Syringes with barrels from 6.5 to 43 mm have to lie in one block on a syringe pump's deck, their axes 31.6 to 55.5 mm high so that the pusher meets them, while 196 N presses the finger flange against its left face. From that face, the lead screw's line and the deck, a 13 × 5 mm bearing sits at height 13, 8 mm rods end at ±29, height 19, 5 mm tie rods slide through at ±37.5, height 29, M4 deck screws stand at 10 and 38, ±39, and 4.5 mm holes through the deck at 5.5, ±29 let a key reach the rods' set screws. A clamp's 8 mm post passes at (21.5, 27) in an 11 mm guide that ends at height 31 under a 1.8 mm O-ring, with a 14.5 mm rim and a spring below 22.5, and its 20 mm hub sinks to 36.2; the deck ends 54 mm from the face, spills and 70% ethanol land on top, and 400 are needed yearly.

One fixed V takes every barrel, so there are no loose saddles to lose. At 120°, with its bottom 29.75 mm up, it puts the axes at 33.5 to 54.6 mm. A 90° V would spread them by another 4.7 mm, beyond the pusher's reach.

The block is milled from 6061 and anodised, 52 × 96 × 42 mm. Round the post its top is sunk to 35.5 mm. Otherwise the clamp's hub would land on the block before the pads reached a 6.5 mm barrel. The recess opens into the V, so that spills drain away from the post.

From below, the post's hole steps from 15.5 mm for the spring to 11 mm for guide and O-ring, then to 8.3 mm. The last 2 mm of metal keep the O-ring in.

The rods bottom in sockets 11 mm deep, which stop 2.75 mm short of the spring's well, and M4 set screws lock them from below. The front face stays plain. No neighbour needs room in it, and even a small notch in its right corner would have to be milled from the front, 400 times a year, where nothing else is.

The part in build123d (millimetres):

```python
"""Syringe block."""

from math import radians, tan
from build123d import *

X = Vector(1, 0, 0)
Z = Vector(0, 0, 1)
PITCH = {3: 0.5, 4: 0.7, 5: 0.8, 6: 1, 8: 1.25}
CLEAR = {3: 3.4, 4: 4.5, 5: 5.5}


def pattern(us, vs):
    return [(u, v) for u in us for v in vs]


ROD_D = 8
ROD_Y = 29
ROD_Z = 19
SCREW_Z = 13
EDGE_R = 3
BLOCK_L = 52
BLOCK_W = 96
BLOCK_H = 42
RODS = pattern((-ROD_Y, ROD_Y), (ROD_Z,))
ROD_SEAT = 11
END_BEARING, BEARING_W, END_RELIEF = (4, 6.9, 13), 5, 10  # 624
END_SEAT = END_BEARING[2] - 0.01  # N7; the screw floats in the inner ring
BLOCK_FEET = pattern((10, 38), (-39, 39))
ROD_LOCK = 5.5  # set screw from the block's face
BUSH_D = 11
VEE, VEE_Z = 120, 29.75
VEE_HALF = (BLOCK_H - VEE_Z) * tan(radians(VEE / 2))
POST_X = 21.5
POST_Y = 27
POST_PASS = 8.3
RECESS_D, RECESS_Z = 25, 35.5
WELL_D = 15.5
WELL_TOP = 22.5
GLAND_TOP = 33.5
TIES = pattern((-37.5, 37.5), (29,))
TIE_D = 5
LOW = (Align.CENTER, Align.CENTER, Align.MIN)
CUT = Mode.SUBTRACT


def across(x, points):
    """Points (y, z) on the plane at x."""
    return [(x, y, z) for y, z in points]


def level(z, points):
    """Points (x, y) on the plane at z."""
    return [(x, y, z) for x, y in points]


def bore(points, into, d, depth):
    with Locations(*[Plane(p, z_dir=into) for p in points]):
        Cylinder(d / 2, depth, align=LOW, mode=CUT)


def tapped(points, into, d, depth):
    """Blind metric threads, drilled three pitches deeper."""
    bore(points, into, d, depth)
    bore(points, into, d - PITCH[d], depth + 3 * PITCH[d])


def rounded(corners):
    """A sketch through corners (u, v, radius)."""
    with BuildSketch() as sketch:
        Polygon(*[c[:2] for c in corners], align=None)
        for u, v, r in corners:
            if r:
                fillet(sketch.vertices().sort_by_distance((u, v, 0))[0], r)
    return sketch.sketch


def arch(w, h, r):
    """Corners of an upright section whose top edges are round."""
    return [(-w / 2, 0, 0), (w / 2, 0, 0), (w / 2, h, r), (-w / 2, h, r)]


def block_corners():
    half = BLOCK_W / 2
    return [(0, -half, 0), (BLOCK_L, -half, EDGE_R), (BLOCK_L, half, EDGE_R), (0, half, 0)]


with BuildPart() as block:
    with BuildSketch(Plane.YZ):
        add(rounded(arch(BLOCK_W, BLOCK_H, EDGE_R)))
        Polygon((0, VEE_Z), (VEE_HALF, BLOCK_H), (-VEE_HALF, BLOCK_H), align=None, mode=CUT)
    extrude(amount=BLOCK_L)
    with BuildSketch():
        add(rounded(block_corners()))
    extrude(amount=BLOCK_H, mode=Mode.INTERSECT)
    with BuildSketch(Plane.XY.offset(RECESS_Z)):  # the clamp's recess drains into the V
        with Locations((POST_X, POST_Y)):
            Circle(RECESS_D / 2)
            Rectangle(RECESS_D, POST_Y, align=(Align.CENTER, Align.MAX))
    extrude(amount=BLOCK_H, mode=CUT)
    bore([(POST_X, POST_Y, 0)], Z, POST_PASS, BLOCK_H)
    bore([(POST_X, POST_Y, 0)], Z, BUSH_D, GLAND_TOP)
    bore([(POST_X, POST_Y, 0)], Z, WELL_D, WELL_TOP)
    bore([(0, 0, SCREW_Z)], X, END_SEAT, BEARING_W)
    bore([(0, 0, SCREW_Z)], X, END_RELIEF, BEARING_W + 2)
    bore(across(0, RODS), X, ROD_D, ROD_SEAT)  # the rods bottom here
    bore(across(0, TIES), X, CLEAR[TIE_D], BLOCK_L)
    tapped(level(0, BLOCK_FEET), Z, 4, 11)
    bore([(ROD_LOCK, y, 0) for y, _ in RODS], Z, 4, ROD_Z)

result = block.part
```
